Closes the rear end of a picking vehicle's chassis and carries its switches. Datum: middle of the width, top of the chassis floor; plus is right, seen from behind.
- Chassis side walls: inner faces at ±220 mm, inside bend at the floor 4 mm. Their top lips lie against the deck's underside, 3 mm thick, and reach in to ±198 mm. M5 screws come through each wall, 72 mm in from the end at height 244 and 35 mm in at height 47.
- Deck underside at 269 mm, sealed by foam 10 wide, 5 thick when free.
- Seven devices for 22 mm holes: at height 202 from -165 to +110 every 55 mm, and at (-180, 102).
- Charging cradle: gland 12 mm at (178, 177), M5 screws 24 mm to each side.
- Scanner bracket (scanner 0.6 kg): M5 screws at (144, 124) and (198, 124), lead grommet 16 mm at (171, 72).
- Hands need an opening of at least 200 x 110 mm low in the middle, with a removable cover.
- Humid greenhouse; 10 a year.

The wall has to meet the side walls, leave a seat for the deck's seal and take some twenty holes. One laser-cut sheet of 3 mm 5052, folded on three edges, does all that without a weld, and 3 mm holds clinch nuts.

The side lips run 85 mm inward, so the screw at 72 mm still has 13 mm of sheet beyond its centre. They start 5 mm above the floor, clear of the chassis' 4 mm bend. The top edge folds to a shelf 18 mm deep whose face lies 0.5 mm under the side walls' lips and 3.5 mm under the deck, which squeezes the 5 mm foam by 30 %.

The service opening is 220 x 130 mm with 10 mm corners, centred 94 mm above the floor. Its upper edge stays 32 mm below the row of switches. Four clinch nuts beside it take the cover's screws, so the cover comes off from outside. Edges are broken by 0.3 mm, because hands reach through. Black powder coat keeps the damp off.

The part in CadQuery (millimetres):

```python
"""Rear wall. The brief's datum lies at y = -180, z = -272; the outer face is at x = 850, x points to the rear and y to the right, seen from behind."""

import math
import cadquery as cq

BOTH = (-1, 1)
CLEAR = {2: 2.4, 3: 3.4, 4: 4.5, 5: 5.5, 6: 6.6}
CLINCH = {3: (4.2,), 4: (5.4, 7.9), 5: (6.4, 8.7)}  # self-clinching nuts and standoffs: hole, body
EDGE_BREAK = 0.3  # on cut edges that a hand meets
REAR, NEAR, FAR = 850, -405, 45
MIDDLE = (NEAR + FAR) / 2
PLATE, PLATE_BEND = 3, 4  # chassis sheet and its inside radius
PANEL = 2
TUB_HALF = (FAR - NEAR) / 2 - PANEL
TUB_BOTTOM = -275
FLOOR = TUB_BOTTOM + PLATE
END_LIP, END_SHELF, END_TOP = 85, 18, -2 * PLATE - 0.5
BLACK_SCREWS = [(x, -28) for x in (345, 404, 573, 692, 742, 778)] + [(440, -225), (815, -225)]
HATCH_Z, HATCH_WINDOW, HATCH_LAP = -178, (220, 130), 20  # in the rear wall
HATCH_SCREWS = [(MIDDLE + s * (HATCH_WINDOW[0] + HATCH_LAP) / 2, HATCH_Z + t * HATCH_WINDOW[1] / 2) for s in BOTH for t in BOTH]
STOP_BUTTON_AT = (-125, -70)
RESET_AT = (-70, -70)
CRADLE_AT = (-2, -95)
ANTENNA_AT, STOP_ANTENNA_AT, RAIL_RELEASE_AT = [(MIDDLE - s * 180, -170) for s in BOTH], (-345, -70), (-290, -70)
WALL_UNIT_SCREWS, WALL_UNIT_GLAND = [(0, s * 24) for s in BOTH], 12
SWITCH_HOLE = 22.3
BREAKER_AT, CHARGER_AT = (MIDDLE, -70), (-235, -70)
SCANNER = (80, 56, 40)
SCANNER_TOP = -172
SCANNER_Y = 112
SCANNER_FEET, SCANNER_LEAD_AT, SCANNER_GROMMET = [(y, 24) for y in (-148, -94)], (-121, -SCANNER[1] / 2), (16, 5)


def flange(start, out, run, length, height):
    """A wall folded up square from an edge of the sheet's outer face; it stands radius + sheet further out."""
    r, c = PLATE + PLATE_BEND, math.sqrt(0.5)
    return (
        cq.Workplane(cq.Plane(origin=start, xDir=out, normal=run))
        .moveTo(0, 0)
        .threePointArc((r * c, r - r * c), (r, r))
        .lineTo(r, height)
        .lineTo(PLATE_BEND, height)
        .lineTo(PLATE_BEND, r)
        .threePointArc((PLATE_BEND * c, r - PLATE_BEND * c), (0, PLATE))
        .close()
        .extrude(length)
    )


def holes(points, d):
    """Cutters through the wall, at places in y and z."""
    return cq.Workplane("YZ", origin=(REAR, 0, 0)).pushPoints(points).circle(d / 2).extrude(-PLATE)


r, half = PLATE + PLATE_BEND, TUB_HALF - PLATE
bottom, top = FLOOR + 0.5, END_TOP - r

# An end of the chassis, with a lip along each side and a shelf for the deck's seal.
wall = cq.Workplane("YZ", origin=(REAR, MIDDLE, (bottom + top) / 2)).rect(2 * (half - r), top - bottom).extrude(-PLATE)
shelf_half = half - r - PLATE
shelf = flange((REAR, MIDDLE + shelf_half, top), (0, 0, 1), (0, -1, 0), 2 * shelf_half, END_SHELF)
lip = flange((REAR, MIDDLE + half - r, FLOOR + 5), (0, 1, 0), (0, 0, 1), top - PLATE - (FLOOR + 5), END_LIP)
wall = wall.union(shelf).union(lip).union(lip.mirror("XZ", (0, MIDDLE, 0)))

hatch = (
    cq.Workplane("YZ", origin=(REAR, MIDDLE, HATCH_Z))
    .rect(*HATCH_WINDOW)
    .extrude(-PLATE)
    .edges("|X")
    .fillet(10)
)
wall = wall.cut(hatch)

# Chamfers on the rim and the window, on both faces; round holes and the flanges' roots stay square.
window = cq.selectors.BoxSelector(
    (REAR - PLATE - 1, MIDDLE - HATCH_WINDOW[0] / 2 - 1, HATCH_Z - HATCH_WINDOW[1] / 2 - 1),
    (REAR + 1, MIDDLE + HATCH_WINDOW[0] / 2 + 1, HATCH_Z + HATCH_WINDOW[1] / 2 + 1),
)
rims = (
    wall.edges("|Y and <Z").vals()
    + wall.edges("|Z and <X").vals()
    + wall.edges("|Y").filter(lambda e: abs(e.Center().x - (REAR - END_SHELF)) < 0.01).vals()
    + wall.edges("|X").filter(lambda e: e.Length() > 2 * PLATE).vals()
    + wall.edges(window).filter(lambda e: e.Length() > 2 * PLATE).vals()
)
wall = wall.newObject(rims).chamfer(EDGE_BREAK)

# The panel screws that also hold the end wall.
end_screws = [(x, z) for x, z in BLACK_SCREWS if abs(x - REAR) < END_LIP]
wall = wall.cut(
    cq.Workplane("XZ", origin=(0, FAR, 0)).pushPoints(end_screws).circle(CLINCH[5][0] / 2).extrude(FAR - NEAR)
)

switches = [ANTENNA_AT[1], STOP_ANTENNA_AT, STOP_BUTTON_AT, RESET_AT, BREAKER_AT, CHARGER_AT, RAIL_RELEASE_AT]
scanner_feet = [(SCANNER_Y + y, SCANNER_TOP + z) for y, z in SCANNER_FEET]
scanner_lead = (SCANNER_Y + SCANNER_LEAD_AT[0], SCANNER_TOP + SCANNER_LEAD_AT[1])
wall = (
    wall.cut(holes(switches, SWITCH_HOLE))
    .cut(holes([CRADLE_AT], WALL_UNIT_GLAND + 0.3))
    .cut(holes([(CRADLE_AT[0] + v, CRADLE_AT[1]) for _, v in WALL_UNIT_SCREWS], CLEAR[5]))
    .cut(holes(scanner_feet, CLINCH[5][0]))
    .cut(holes([scanner_lead], SCANNER_GROMMET[0]))
    .cut(holes(HATCH_SCREWS, CLINCH[5][0]))
)

result = wall
```
